The front section of a submarine's starboard tank holds regulating water in its nose and ballast water behind. This is the section's tubular wall.

- Outside diameter 350 mm, to suit the mounting plate, the domed head at the front and the ring ribs, which are welded on every 120 mm. The ribs are 10 mm thick, and the middle of the first is 25 mm from the front edge; the second and third have a 44° gap on the outboard side, with its middle 112° from the top.
- Length 943 mm, from the head to a bolting flange.
- The ballast space begins at a bulkhead 340 mm from the front edge and ends at another in the next section, 659 mm further aft. Both are cut to suit the bore, which is the same in both sections. The space must hold at least 53 L.
- The nose may be empty at 300 m: 3.0 MPa from outside.
- Openings, as distance from the front edge, angle from the top, and diameter: vent 60 mm, 14° inboard, 30; air 95 mm, 45° inboard, 30; valve 190 mm, 16° inboard, 30; cock 415 mm, 13° outboard, 30; flood port 685 mm, at the bottom, 40; vent elbow 900 mm, 15° outboard, 45.
- Sea water on both sides. One a year.

Tube of 350 × 6 mm is not a standard size: the nearest is 355.6 mm, and no mill makes a single length to order. The wall is therefore rolled from 6 mm S355 plate, 943 mm wide and π × 344 = 1081 mm long. Its one long seam is welded right through and ground flush, and the tube is then rolled round again, which helps against outside pressure. The seam lies 112° outboard of the top, in the middle of the two ribs' gaps, so that no rib ends on it, and clear of all the openings.

The wall is 6 mm. The hoop stress is then 3.0 × 175 / 6 = 88 MPa, far below yield. Buckling needs more care: a long plain tube of this size would go at about 210,000 / 3.64 × (6 / 172)³ = 2.4 MPa. The head and the bulkhead therefore have to keep the nose round. Two of its three ribs are open, so none is counted. Over the 400 mm or so between the bulkhead and the dome of the head, the wall would go at about 2.6 × 210,000 × (6 / 344)^2.5 / (400 / 344 − 0.06) = 20 MPa, so a thicker one would only add weight.

The bore of 338 mm gives 0.0897 m² × 0.659 m = 59 L between the bulkheads.

The six holes are drilled square to the surface, each at its fitting's own size and angle. All of them clear the ribs; the closest is the vent elbow's, 7.5 mm aft of the last one.

CAD program (CadQuery, mm):

```python
"""Starboard tank shell. z runs aft, with the front edge at z = -565; x is up and y inboard."""

import math
import cadquery as cq

STARBOARD = -1
TANK_FRONT = -565
TANK_JOINTS = (390, 1000)
TANK_D, TANK_WALL = 350, 6
TANK_FLANGE_T = 12
TANK_BOSS = (30, 3, 18, 16)
TANK_FITTINGS = {"valve": (TANK_BOSS[0], -375, -16), "cock": (TANK_BOSS[0], -150, 13), "air": (TANK_BOSS[0], -470, -45),
                 "vent": (TANK_BOSS[0], -505, -14), "elbow": (45, 335, 15), "flood port": (40, 120, 180)}  # hole, place along z, degrees outboard of the top


def polar(r, degrees):
    return cq.Vector(r * math.cos(math.radians(degrees)), r * math.sin(math.radians(degrees)), 0)


def make_tank_shell(side):
    shell = (
        cq.Workplane("XY", origin=(0, 0, TANK_FRONT))
        .circle(TANK_D / 2)
        .circle(TANK_D / 2 - TANK_WALL)
        .extrude(TANK_JOINTS[0] - TANK_FLANGE_T - TANK_FRONT)
    )
    for d, z, angle in TANK_FITTINGS.values():
        plane = cq.Plane(
            origin=polar(TANK_D / 2, side * angle) + cq.Vector(0, 0, z),
            xDir=cq.Vector(0, 0, 1),
            normal=polar(-1, side * angle),
        )
        shell = shell.cut(cq.Workplane(plane).circle(d / 2).extrude(3 * TANK_WALL))
    return shell


result = make_tank_shell(STARBOARD)
```
